- Stops rain and hose water (IP65) that enters round a light guide in the front of an outdoor car charger.
- Datum for widths: an arc of 33 mm radius, 50 mm between its ends. Everything is centred on it and has round ends.
- Cover: a flat seat 9.6 mm wide, with a slot 3.9 mm wide through it.
- Light guide: a bar 3.4 mm wide passes through the slot. Its flange, 9.2 mm wide, faces the seat at a distance of 2 mm.
- A circuit board on four screws holds the guide in place, so the closing force must stay small.
- -20 °C outside to about 70 °C inside.
- Each charger has two lights: 40,000 pieces a year.

Between seat and flange there are 2 mm. A 3 mm sheet is squeezed by a third, which takes up small errors in the moulded faces. Solid rubber squeezed as far would press much harder on the circuit board, so the seal is soft closed-cell silicone sponge. Its closed cells don't soak up water.

Both faces are flat, so the piece can be die-cut from sheet and needs no mould. It is a curved ring, 9.6 mm wide overall like the seat. The opening is 3.4 mm wide and fits the guide's bar. The sponge thus also covers the gap of about 0.3 mm between bar and slot. Between the slot's edge and the flange's edge, (9.2 - 3.9) / 2 = 2.65 mm of sponge is pressed all round.

The model, in FreeCAD:

```python
"""Light seal. The origin is the middle of the charger's front, 31.2 mm below the arc's lowest point."""

import FreeCAD as App
import Part
from FreeCAD import Vector
from math import hypot

BROW, BROW_BEND, BROW_SLOPE = 29, 21, 0.98  # edge of a recess in the charger's front; the light runs 2.2 mm above it
LIGHT_L = 50
LIGHT_W = 3.2
LIGHT_LAND = 3
FOAM = 3


def brow(x):
    return BROW + BROW_SLOPE * (hypot(x, BROW_BEND) - BROW_BEND)


def light_line(x):
    return Vector(x, brow(x) + 2.2, 0)


def light_face(grow):
    """The curved strip of the upper light."""
    a, b, c = [light_line(x) for x in (-LIGHT_L / 2, 0, LIGHT_L / 2)]
    radius = LIGHT_W / 2 + grow
    center = Part.Circle(a, b, c).Center
    # from the centre line square out to the lower edge
    da, db, dc = [(p - center).normalize() * radius for p in (a, b, c)]
    # from the ends of the centre line to the tips of the round ends
    tip_a = Vector(da.y, -da.x, 0)
    tip_c = Vector(-dc.y, dc.x, 0)
    arcs = [
        Part.Arc(a + da, b + db, c + dc),
        Part.Arc(c + dc, c + tip_c, c - dc),
        Part.Arc(c - dc, b - db, a - da),
        Part.Arc(a - da, a + tip_a, a + da),
    ]
    return Part.Face(Part.Wire([arc.toShape() for arc in arcs]))


seal = light_face(LIGHT_LAND + 0.2).extrude(Vector(0, 0, FOAM))
seal = seal.cut(light_face(0.1).extrude(Vector(0, 0, FOAM)))

result = seal
Part.show(result)
```
